A servo swings the upper arm of a desktop robot. This part joins the servo's horn to the arm's left side plate and ends the backward swing. Distances outward are from the plate's outer face, on the shoulder axis.

- Horn: a cross 28 mm over its arms, 6 wide, 2 thick, with its near face 2.2 mm out. Four M2 bolts at radius 9 run through horn, hub and plate.
- The horn's centre screw has a head 5.7 mm across, facing the plate. A bearing's turning inner ring, 7.3 mm across, lies flush in the plate. Touch neither.
- Two 3 x 8 mm dowels may be used into the plate, which is 3 mm thick.
- A fixed M3 screw stands 6.4 mm ahead of the axis and 33.8 below. The arm must stop against it at 30 degrees behind upright.
- Room: the servo's boss is 7 mm out, and a deck lies 44 mm below the axis.
- Torque: 1.27 N m at stall.
- Yearly need: 1,000.

Torque should pass from horn to arm by solid faces, not by the grip of four M2 bolts. The hub is a 40 mm disc routed from 5 mm PVC sheet. That leaves 2 mm to the servo's boss.

The horn sits in a cross pocket 2.8 mm deep and 0.02 mm tight on each flank. Two dowels, pressed in at radius 12 between the horn's arms, carry the torque on into the plate: 1.27 / 0.024 = 53 N each. A 9 mm hole in the middle clears the screw head and the bearing's inner ring.

The stop is a tail on the same piece, so stall torque goes straight from horn to stop without loading the arm. It points straight down when the arm is 30 degrees back, and its flank then meets the screw with 1.27 / 0.033 = about 38 N. The tail widens toward the disc, where it bends most. Its tip reaches 41.9 mm, which clears the deck by 2 mm.

The model, in CadQuery:

```python
"""Shoulder hub."""

from math import cos, radians, sin
import cadquery as cq

THIN = 3
HUB_T = 5
LEAD_IN = 0.3
HORN_CLEAR = 2.4
DOWEL_PRESS = 2.97
SERVO_SPLINE = 13.8
HORN_SPAN = 28
HORN_ARM = 6
HORN_SCREW_R = 9
HORN_FACE, HORN_GRIP = SERVO_SPLINE + 1, 0.02  # the pocket is this much tight on each flank
DECK_HALF = 30.5
DISC_R = 20
STOP_TAIL, STOP_TAIL_ANGLE, STOP_TAIL_R = 37.5, 210, 4.3
HUB_DOWEL_R = 12
ARM_GAP = 18
CHEEK_OUT = DECK_HALF + THIN
ARM_Y = -4.5  # middle of the upper arm, from the robot's middle plane
ARM_LEFT_Y = ARM_Y - ARM_GAP / 2
HUB_Y = ARM_LEFT_Y - THIN
HORN_Y = CHEEK_OUT - HORN_FACE
HUB_POCKET = HUB_T - HUB_Y - HORN_Y
HUB_BORE = 9  # clears the axle bearing's inner ring


def polar(radius, angle):
    return (radius * cos(radians(angle)), radius * sin(radians(angle)))


HORN_HOLES = [polar(HORN_SCREW_R, a) for a in range(0, 360, 90)]
HUB_DOWELS = [polar(HUB_DOWEL_R, a) for a in (45, 225)]


def horn_pocket(part, z, depth):
    """A pocket for the cross horn, with a lead-in, in the face at height z."""
    span, arm = HORN_SPAN - 2 * HORN_GRIP, HORN_ARM - 2 * HORN_GRIP
    floor = cq.Workplane("XY", origin=(0, 0, z - depth))
    horn = (
        floor.slot2D(span, arm).extrude(depth)
        .union(floor.slot2D(span, arm, 90).extrude(depth))
        .edges("|Z")
        .filter(lambda e: max(abs(e.Center().x), abs(e.Center().y)) < HORN_ARM)
        .fillet(HORN_ARM / 2 + HORN_GRIP)
    )
    part = part.cut(horn)
    rim = part.faces(">Z").val().innerWires()[0]
    return part.newObject(rim.Edges()).chamfer(LEAD_IN)


def make_shoulder_hub():
    """Keys the servo's horn to the upper arm; its tail meets the stop screw.

    z runs outward from the plate's outer face, and x from the shoulder axis along the arm.
    """
    tail = (
        cq.Workplane("XY")
        .polyline([(10, -11), (22, -6.5), (STOP_TAIL, -STOP_TAIL_R), (STOP_TAIL, STOP_TAIL_R), (22, 6.5), (10, 11)])
        .close()
        .extrude(HUB_T)
        .edges("|Z")
        .filter(lambda e: DISC_R < e.Center().x < STOP_TAIL - 1)
        .fillet(10)
    )
    tip = cq.Workplane("XY").center(STOP_TAIL, 0).circle(STOP_TAIL_R + 0.1).extrude(HUB_T)

    # the tail is drawn along x, blended into the disc and the tip, then turned into place
    part = (
        cq.Workplane("XY")
        .circle(DISC_R)
        .extrude(HUB_T)
        .union(tail)
        .union(tip)
        .edges("|Z")
        .filter(lambda e: 0 < e.Center().x < DISC_R - 0.5 or STOP_TAIL - 1 < e.Center().x < STOP_TAIL)
        .fillet(5)
        .rotate((0, 0, 0), (0, 0, 1), STOP_TAIL_ANGLE)
    )
    part = horn_pocket(part, HUB_T, HUB_POCKET)
    return (
        part.faces(">Z")
        .workplane(origin=(0, 0, HUB_T))
        .pushPoints(HUB_DOWELS)
        .cskHole(DOWEL_PRESS, DOWEL_PRESS + 2 * LEAD_IN, 90)
        .pushPoints(HORN_HOLES)
        .hole(HORN_CLEAR)
        .pushPoints([(0, 0)])
        .hole(HUB_BORE)
    )


result = make_shoulder_hub()
```
